The right side of a laser cabinet gets a smooth outer panel, through which a chiller draws its air. Sizes in mm, from the cabinet's lower front corner.

- The wall behind is 1,124 long; the panel stands 15 off it and may be up to 990 high.
- Two openings in that wall, each 272 x 344, are centred 257 and 555 from the front, both 232 up.
- No screw may show outside. M5 screws come through the wall from inside at 92, 762 and 1,062 from the front, 40 and 860 up, into bushes 13.5 high that are welded to the panel's back.
- The upper front corner is rounded to 110; a rolled strip 15 wide is welded round it.
- At least 0.08 m² of free air passage; a 12 mm test finger mustn't pass.
- 120 a year.

A large thin panel needs stiff edges, so its straight edges are flanged by 15 mm. The flanges also reach the wall and close the gap. With them, 1.5 mm DC01 is enough over 1,124 x 932 mm.

The sheet is laser cut, which makes the vents without a punch tool. Each opening has a field of five columns and 28 rows of slots, 48 x 7 mm. All 280 slots together give 280 x 48 x 7 = 0.094 m², and a 12 mm finger can't enter a 7 mm slot. Bars of 5.3 mm between the rows keep the field firm.

A press brake can't fold a flange round a curve. So the flanges stop where the rounded corner begins, and the rolled strip closes it. The flanges' bends stand out 3 mm past the flat sheet, so the sheet is cut to a radius of 107 there. The strip is still drawn as thin as the sheet, 1.5, which brings the corner only to 108.5, and lies 1.5 inside the flanges' outer faces. So the strip's designer is asked to change it, before it is made, to 3 thick, rolled to 107 inside; 107 + 3 = 110 is flush with them. The face has no holes but the vents, since the screws end in the bushes behind. The panel is powder coated.

The part in FreeCAD (millimetres):

```python
"""Right panel. The origin is the middle of its lower edge, on the outer face; x runs to the front (562 - x from the cabinet's front), y up, z toward the wall."""

import math
import FreeCAD as App
import Part
from FreeCAD import Vector


def grid(xs, ys):
    return tuple((x, y) for x in xs for y in ys)


def spaced(count, pitch, middle=0):
    return [middle + (k - (count - 1) / 2) * pitch for k in range(count)]


CAB_L = 1124
THIN, PANEL_H, PANEL_DEEP, PANEL_R = 1.5, 932, 15, 110
VENT_FIELDS, VENT_Z, VENT_SLOT = (-305, -7), 232, (48, 7)
VENTS = grid([y for mid in VENT_FIELDS for y in spaced(5, 55, mid)], spaced(28, 12.3, VENT_Z))


def flanged(a, b, height, t):
    """A flange bent up, at an inside radius of t, from the sheet's edge a to b; the sheet lies to its left."""
    start, run = Vector(*a), Vector(*b) - Vector(*a)
    up = Vector(0, 0, 1)
    out = run.cross(up).normalize()

    def at(u, v):
        return start + out * u + up * v

    s = math.sqrt(0.5)
    bend = Part.Wire([
        Part.Arc(at(0, 0), at(2 * t * s, 2 * t * (1 - s)), at(2 * t, 2 * t)).toShape(),
        *Part.makePolygon([at(2 * t, 2 * t), at(2 * t, height), at(t, height), at(t, 2 * t)]).Edges,
        Part.Arc(at(t, 2 * t), at(t * s, t * (2 - s)), at(0, t)).toShape(),
        Part.makeLine(at(0, t), at(0, 0)),
    ])
    return Part.Face(bend).extrude(run)


def vented(outline, slot, places):
    """A sheet's outline with a field of slots."""
    w, h = slot[0] / 2, slot[1] / 2
    slots = [
        Part.makePolygon([Vector(x + i * w, y + j * h, 0) for i, j in ((-1, -1), (1, -1), (1, 1), (-1, 1), (-1, -1))])
        for x, y in places
    ]
    return Part.makeFace([outline, *slots], "Part::FaceMakerBullseye")


PANEL_X, PANEL_Z = CAB_L / 2 - 2 * THIN, (2 * THIN, PANEL_H - 2 * THIN)
CORNER_R = PANEL_R - 2 * THIN  # the strip round it must be 3 thick, to lie flush with the flanges
PANEL_FLAT = ((-PANEL_X, PANEL_Z[0]), (PANEL_X, PANEL_Z[0]), (PANEL_X, PANEL_Z[1]))
PANEL_EDGES = ((PANEL_FLAT[0], PANEL_FLAT[1]), (PANEL_FLAT[1], PANEL_FLAT[2]), (PANEL_FLAT[2], (CORNER_R - PANEL_X, PANEL_Z[1])), ((-PANEL_X, PANEL_Z[1] - CORNER_R), PANEL_FLAT[0]))


def make_left_panel():
    flanges = [flanged(a, b, PANEL_DEEP, THIN) for a, b in PANEL_EDGES]
    sides = [Part.makeLine(Vector(*a), Vector(*b)) for a, b in PANEL_EDGES]
    inset = CORNER_R * (1 - math.sqrt(0.5))
    corner = Part.Arc(
        Vector(*PANEL_EDGES[2][1]),
        Vector(-PANEL_X + inset, PANEL_Z[1] - inset),
        Vector(*PANEL_EDGES[3][0]),
    ).toShape()
    outline = Part.Wire([*sides[:3], corner, sides[3]])
    sheet = vented(outline, VENT_SLOT, VENTS).extrude(Vector(0, 0, THIN))
    return sheet.multiFuse(flanges).removeSplitter()


result = make_left_panel().mirror(Vector(0, 0, 0), Vector(1, 0, 0))
Part.show(result)
```
